A die bonder has a magazine elevator at its right side, under a sheet cover. This part closes the cover's top and back. Positions are in mm: x out from the cabinet's side face, y back from its front, z up from the floor.

- The cover's outer wall has its inside face at x 338.5. Its upper edge runs from y 1,090, z 1,346 forward to y 765, slopes down to y 725, z 1,328, and then drops. Close against it.
- The floor pan has its underside at z 672.5 and its rear edge at y 1,088.5. Close against it too.
- The cabinet has two M4 nuts at z 1,331, at y 825 and 1,025. Elsewhere a seam of 2 mm stays open.
- The elevator's cable chain rises to z 1,336 and comes forward to y 721.
- Its fork head comes out at the front, up to z 1,274.5.
- The cabinet's nuts steady the outer wall through this part. It carries nothing else, in a clean room.
- 300 a year.

The cover has to follow the outer wall's outline and clear a moving elevator, and it only has to steady that wall. One strip of 1.5 mm DC01 steel does that. It is laser cut and bent, which needs no tooling of its own at 300 a year, then welded to wall and pan and powder coated with them.

Three bends make the back, the top, the slope and a short brow. The top's underside lies at 1,344.5 mm, 8.5 mm over the cable chain. The brow ends at 1,277 mm, so the fork head passes 2.5 mm under it. The chain would meet the brow over the last 5.5 mm of the raised elevator's way forward, so the controls must stop it before that.

The sheet stops 2 mm short of the cabinet. Only a flange, 263 mm long and 24 mm deep, bridges that seam and lies flat on the cabinet's side. It has two 4.5 mm holes for the M4 screws. The corner is cut away at both ends of the flange, so the bend does not tear the sheet.

The part in build123d (millimetres):

```python
"""Unloader roof. Here x runs from the cabinet's middle, so the cabinet's side face lies at x = 560."""

from typing import NamedTuple
from build123d import *

RIGHT, REAR, UP = (1, 0, 0), (0, 1, 0), (0, 0, 1)
LEFT = (-1, 0, 0)
DOWN = (0, 0, -1)
HERE = Location()
BOTH = (-1, 1)
CAP = "ISO4762"
BUTTON = "ISO7380"
SUNK = "ISO10642"
CLEARANCE = {2: 2.4, 3: 3.4, 4: 4.5, 5: 5.5, 6: 6.6, 8: 9, 10: 11, 12: 13.5}
CAP_HEAD = {2: 3.8, 3: 5.5, 4: 7, 5: 8.5, 6: 10, 8: 13, 10: 16, 12: 18}


def facing(point, way, x=None):
    """The place at point whose z axis runs along way."""
    return Location(Plane(point, z_dir=way, x_dir=x))


def grid(xs, ys, zs):
    xs, ys, zs = ([v] if isinstance(v, (int, float)) else v for v in (xs, ys, zs))
    return [(x, y, z) for x in xs for y in ys for z in zs]


def pair(apart, middle=0):
    return (middle - apart / 2, middle + apart / 2)


class Screws(NamedTuple):
    """One screwed joint. The heads bear at seats, sink under the face; grip is the thickness that they clamp. On moving bodies they are set in thread locker."""

    size: int
    length: float
    grip: float
    seats: tuple
    sink: float
    head: str

    def at(self, *places):
        return self._replace(seats=tuple(place * seat for place in places for seat in self.seats))


def screws(size, length, grip, way, points, sink=0, head=CAP):
    return Screws(size, length, grip, tuple(facing(point, way) * Pos(0, 0, -sink) for point in points), sink, head)


HALF = 560
SHEET, SEAM = 1.5, 2
FRAME_WAIST = 692
CHASSIS_T = 20
CHASSIS_TOP = FRAME_WAIST + CHASSIS_T
SLAT_T = 4
STANDOFF_L = {-1: 80, 1: 100}
UNLOADER_X, UNLOADER_Y = (HALF + SEAM, 900), (150, 1090)
COVER_SPACER = 18
TRAY_Z = {side: (FRAME_WAIST - COVER_SPACER - SHEET, CHASSIS_TOP + STANDOFF_L[side] + SLAT_T) for side in BOTH}
HOUSING_Y, HOUSING_BROW, HOUSING_TOP, HOUSING_BEVEL = 725, (1277, 1328), 1346, 40
UNLOADER_STAY = ((790, 1060), 24)
UNLOADER_STAY_SCREWS = screws(4, 8, SHEET, RIGHT, grid(HALF + SHEET, pair(200, sum(UNLOADER_STAY[0]) / 2), HOUSING_TOP - 15), head=BUTTON)
LOADER_X = (-970, -HALF - 3)


def span(size):
    return pair(size) if isinstance(size, (int, float)) else tuple(sorted(size))


def outline(points):
    """A sketch through (u, v) or (u, v, corner radius)."""
    with BuildSketch() as sketch:
        with BuildLine():
            Polyline(*(point[:2] for point in points), close=True)
        make_face()
        for u, v, r in (point for point in points if len(point) == 3):
            fillet(sketch.vertices().sort_by_distance((u, v, 0))[0], r)
    return sketch.sketch


def prism(sketch, x=None, y=None, z=None, mode=Mode.ADD):
    """A sketch extruded along the axis that is given; it is drawn in the other two, in their order."""
    lo, hi = span(x or y or z)
    plane, way = (Plane.YZ.offset(lo), RIGHT) if x else (Plane.XZ.offset(-lo), REAR) if y else (Plane.XY.offset(lo), UP)
    extrude(plane * sketch, amount=hi - lo, dir=way, mode=mode)


def folded(points, t=SHEET, r=None):
    """The section of a sheet that lies to the left of a path, bent at an inside radius of r or one thickness."""
    path, r = [Vector(*point) for point in points], r or t
    ways = [(b - a).normalized() for a, b in zip(path, path[1:])]
    near, far = [], []
    for point, a, b in zip(path, ways[:1] + ways, ways + ways[-1:]):
        other = point + Vector(-a.Y - b.Y, a.X + b.X) * (t / (1 + a.dot(b)))
        turn = a.cross(b).Z
        radii = ((), ()) if abs(turn) < 1e-6 else ((r + t,), (r,)) if turn > 0 else ((r,), (r + t,))
        near.append((point.X, point.Y, *radii[0]))
        far.append((other.X, other.Y, *radii[1]))
    return outline(near + far[::-1])


def flange(start, end, out, up, high, t=SHEET):
    """An edge flange on the outer corner from start to end, with a relief at each end. It stands along up; out points off the sheet."""
    plane = Plane(start, x_dir=out, z_dir=Vector(out).cross(Vector(up)))
    run, relief = Vector(end) - Vector(start), 2 * t + 0.5
    way = run.normalized()
    extrude(plane * outline([(-2 * t, 0), (0, 0), (0, t), (-2 * t, t)]), amount=run.length, dir=way, mode=Mode.SUBTRACT)
    extrude(Pos(way * relief) * (plane * folded([(-3 * t, 0), (0, 0), (0, high)], t)), amount=run.length - 2 * relief, dir=way)


def drill(*joints, at=HERE):
    """Clearance holes, counterbores and countersinks for these screws, in a piece that lies at at."""
    tools = []
    for s in joints:
        for seat in s.seats:
            plane, d = Plane(at.inverse() * seat), CLEARANCE[s.size]
            tools.append(Solid.make_cylinder(d / 2, s.grip, plane.offset(-s.grip)))
            if s.sink:
                tools.append(Solid.make_cylinder((CAP_HEAD[s.size] + (1 if s.size > 3 else 0.5)) / 2, s.sink, plane))
            if s.head == SUNK:
                deep = 1.12 * s.size - d / 2
                tools.append(Solid.make_cone(d / 2, 1.12 * s.size, deep, plane.offset(-deep)))
    add(tools, mode=Mode.SUBTRACT)


def cover_span(side):
    """From the cabinet to the inside of the side wall."""
    return (UNLOADER_X[0], UNLOADER_X[1] - SHEET) if side > 0 else (LOADER_X[0] + SHEET, LOADER_X[1])


with BuildPart() as roof:
    prism(folded([(UNLOADER_Y[1], TRAY_Z[1][0]), (UNLOADER_Y[1], HOUSING_TOP), (HOUSING_Y + HOUSING_BEVEL, HOUSING_TOP), (HOUSING_Y, HOUSING_BROW[1]), (HOUSING_Y, HOUSING_BROW[0])]), x=cover_span(1))
    flange(*grid(HALF, UNLOADER_STAY[0], HOUSING_TOP), LEFT, DOWN, UNLOADER_STAY[1])
    drill(UNLOADER_STAY_SCREWS)

result = roof.part
```
